Fixed steel pins, 1.5 mm across, carry the gears of a small servo. Their ends stand in plastic mouldings, which need something harder between pin and plastic. Design that piece.
- Pin: ground, 1.5 mm, pushed in by hand at assembly. At the most loaded place it enters 1.5 mm deep.
- Moulded hole: 3.17 mm across and 1.6 deep, in a boss 5.4 mm across.
- Worst side load: 140 N at a stalled output.
- The end face of a turning gear may rub on it. It must not reach the plastic, and the face has to stand 0.2 mm above the boss.
- Greased, -10 to 50 °C.
- Three per servo: 600,000 a year.

Straight in plastic, the pin would press with 140/(1.5 x 1.5) = 62 MPa, and the hole would creep open and spoil the gear centres. A bush 3.2 across bears on 1.4 of the hole's depth, as its inner chamfer takes the other 0.2, and spreads the same load to 140/(3.2 x 1.4) = 31 MPa.

Free-cutting brass suits 600,000 small turned pieces a year, and it is a good running face for a greased steel gear.

The outside is knurled and 0.03 over the hole, so it bites when pressed in. The bore is reamed to 1.51, which lets the pin slip in by hand with 0.01 play. The length of 1.8 fills the hole and leaves the 0.2 that the gear runs on.

Both outer edges have 0.2 chamfers to start the press. The bore is chamfered at one end only, the end where the pin or gear meets it.

The model, in build123d:

```python
"""Pin bush. Knurled outside, drawn as a plain round."""

from build123d import *

SLIP = 0.01
BREAK = 0.1  # half the size of each chamfer
PIN_D = 1.5
BUSH_BORE_D = PIN_D + SLIP
BUSH_D = 3.2
BUSH_L = 1.8
UP = (Align.CENTER, Align.CENTER, Align.MIN)


def edges_at(builder, z):
    return builder.edges().filter_by(lambda e: all(abs(e.position_at(t).Z - z) < 1e-4 for t in (0, 0.4, 1)))


def rim_at(builder, z, d):
    return edges_at(builder, z).filter_by(GeomType.CIRCLE).filter_by(lambda e: abs(2 * e.radius - d) < 0.06)


with BuildPart() as bush:
    Cylinder(BUSH_D / 2, BUSH_L, align=UP)
    chamfer(bush.edges().filter_by(GeomType.CIRCLE), 2 * BREAK)
    Hole(BUSH_BORE_D / 2)
    chamfer(rim_at(bush, BUSH_L, BUSH_BORE_D), 2 * BREAK)

result = bush.part
```
